When a pool skimmer isn't charging, its power socket has to be closed against water by something the owner can pull off with wet fingers. The datum is the underside of the socket's flange, which is 10 mm across and 2 mm thick and stands 0.6 mm off the housing. The bore is 5.7 mm wide and 9 mm deep from the flange's face, with a 2 mm centre pin that ends 1 mm above the datum. The nearest neighbour is a screw boss on the housing, 9 mm to one side of the socket's axis; a push button is 44 mm away. Chlorinated water, sun and 65 °C act on it, and it is taken off and put back every few days. Production takes 20,000 a year.

The cap must seal and hold by its own stretch, so it is moulded in silicone, which stays soft in sun and heat.

It seals twice. A plug of 6.2 mm enters the 5.7 mm bore by 4 mm and is squeezed by 0.25 mm all round. Outside, a skirt with a 9.7 mm bore stretches over the 10 mm flange and covers its full 2 mm. The skirt stops level with the flange's underside, clear of the housing.

The plug is hollow, with a 1.6 mm hole that grips the 2 mm pin. The hole ends 0.3 mm above the pin's tip, so the cap seats fully. The plug's end is chamfered to find the bore.

The top is 1.8 mm thick and runs out to one side as a tab 7 mm wide, which reaches 13 mm from the axis. Pulling there peels the cap off. The round part, 6.5 mm in radius, clears the screw boss by 2.5 mm; the tab is longer and has to point away from the boss.

CAD program (FreeCAD, mm):

```python
"""Socket cap."""

import FreeCAD as App
import Part
from FreeCAD import Vector

UP = Vector(0, 0, 1)


def spun(profile):
    """A profile of (radius, length) turned about the z axis."""
    points = [Vector(r, 0, z) for r, z in profile]
    return Part.Face(Part.makePolygon(points + points[:1])).revolve(Vector(0, 0, 0), UP, 360)


# over the socket's flange, with a plug that seals its bore and a tab to pull it by
tab = Part.Face(Part.Wire([
    Part.LineSegment(Vector(2.5, -3.5, 2), Vector(9.5, -3.5, 2)).toShape(),
    Part.Arc(Vector(9.5, -3.5, 2), Vector(13, 0, 2), Vector(9.5, 3.5, 2)).toShape(),
    Part.LineSegment(Vector(9.5, 3.5, 2), Vector(2.5, 3.5, 2)).toShape(),
    Part.LineSegment(Vector(2.5, 3.5, 2), Vector(2.5, -3.5, 2)).toShape(),
])).extrude(UP * 1.8)
cap = Part.makeCylinder(6.5, 2 + 1.8).fuse(tab).removeSplitter()
cap = cap.cut(Part.makeCylinder(4.85, 2))
plug = spun([(0, 2), (0, 1.3), (0.8, 1.3), (0.8, -1.6), (1.2, -2), (2.6, -2), (3.1, -1.4), (3.1, 2)])
cap = cap.fuse(plug).removeSplitter()

result = cap
Part.show(result)
```
